- Links two parallelograms in a load cell that measures the weight on a prosthetic leg; it keeps their middle pins at a fixed distance.
- Datum: midway between the pins. x runs along the bar, y up, z along the pins.
- Two 8 mm pins at x = ±25 turn in it on needle bearings 12 mm outside and 10 long, two to a pin.
- Links move past both sides, at z = ±15.0.
- A spring column, 20 mm across, passes through along y. Its centre moves between x = 6.9 and 7.75.
- Blocks above and below leave 6.1 mm from the pin line, and a 7.7 mm radius round each pin.
- The spring column stands on a foot 20.5 mm across, which leaves 4.6 mm below the pin line.
- Bending of 150 N m in the shin pulls or pushes the pins with 3.0 kN.
- Annual number: 10.

The distance between the pins decides whether the cell moves freely, so both 11.98 mm bores are reamed in one set-up. That size grips the bearings' thin cups by 0.02. The bar is milled from 7075 and is 29.6 mm wide, which leaves 0.2 to the links on each side.

The spring column needs a window through the middle. It is 21 mm wide, with a round end centred at x = 7.4, so the column stays inside it over the whole travel. Two side walls of 4.3 mm remain. At 8 mm high they carry 3.0 kN over 69 mm², or 44 MPa.

Round the pins the bar swells to a 7.5 mm radius, which gives 1.5 mm of metal outside the bearings. Between them it drops to 8 mm, to stay clear of the blocks and of the column's foot. The foot comes closest at the window's round end: at full travel its edge reaches x = 18.0, where the bar already swells to 4.44 below the pin line, and 0.15 is left.

The model, in CadQuery:

```python
"""Cell middle bar. The bar that both parallelograms share. Its origin lies between its pins."""

import math
import cadquery as cq

LINK_PRESS = 0.02
CELL_PIVOT = 25
CELL_LOBE = 7.5
SHORT_PIN = 50
LINK_BEARING = (12, 10)
LINK_SEAT = LINK_BEARING[0] - LINK_PRESS
LINK_REACH = 7
LOWER_LINK_T = LINK_BEARING[1]
LINK_PLAY = 0.2
CELL_UPPER_HALF, CELL_BAR, CELL_WINDOW = SHORT_PIN / 2, 8, 21
CELL_LOWER_HALF = CELL_UPPER_HALF - LOWER_LINK_T - LINK_PLAY


def polar(radius, angle, centre=(0, 0)):
    return (centre[0] + radius * math.cos(math.radians(angle)), centre[1] + radius * math.sin(math.radians(angle)))


def bearing_of(start, end):
    return math.degrees(math.atan2(end[1] - start[1], end[0] - start[0]))


ALONG_Y = "ZX"  # sketch in z, x


def band(plane, *circles):
    """Tangents and arcs anticlockwise round circles (x, y, radius); a negative radius is a hollow."""
    pairs = list(zip(circles, circles[1:] + circles[:1]))
    normals = [bearing_of(a, b) - math.degrees(math.acos((a[2] - b[2]) / math.dist(a[:2], b[:2]))) for a, b in pairs]
    outline = cq.Workplane(plane).moveTo(*polar(circles[0][2], normals[-1], circles[0]))
    for k, (a, b) in enumerate(pairs):
        sweep_angle = (normals[k] - normals[k - 1]) % math.copysign(360, a[2])
        outline = outline.threePointArc(
            polar(a[2], normals[k - 1] + sweep_angle / 2, a), polar(a[2], normals[k], a)
        ).lineTo(*polar(b[2], normals[k], b))
    return outline.close()


def cell_window():
    half = CELL_WINDOW / 2
    return band(ALONG_Y, (0, LINK_REACH + 0.4, half), (5 - half, -10, 5), (half - 5, -10, 5))


x, y = CELL_PIVOT - 9.3, CELL_BAR / 2 + 6.2
end = [(x, -y, -6.2), (CELL_PIVOT, 0, CELL_LOBE), (x, y, -6.2)]

bar = (
    band("XY", *end, *[(-u, -v, radius) for u, v, radius in end])
    .extrude(CELL_LOWER_HALF, both=True)
    .faces(">Z")
    .workplane(origin=(0, 0, 0))
    .pushPoints([(-CELL_PIVOT, 0), (CELL_PIVOT, 0)])
    .hole(LINK_SEAT)
    .cut(cell_window().extrude(CELL_BAR, both=True))
)

result = bar
```
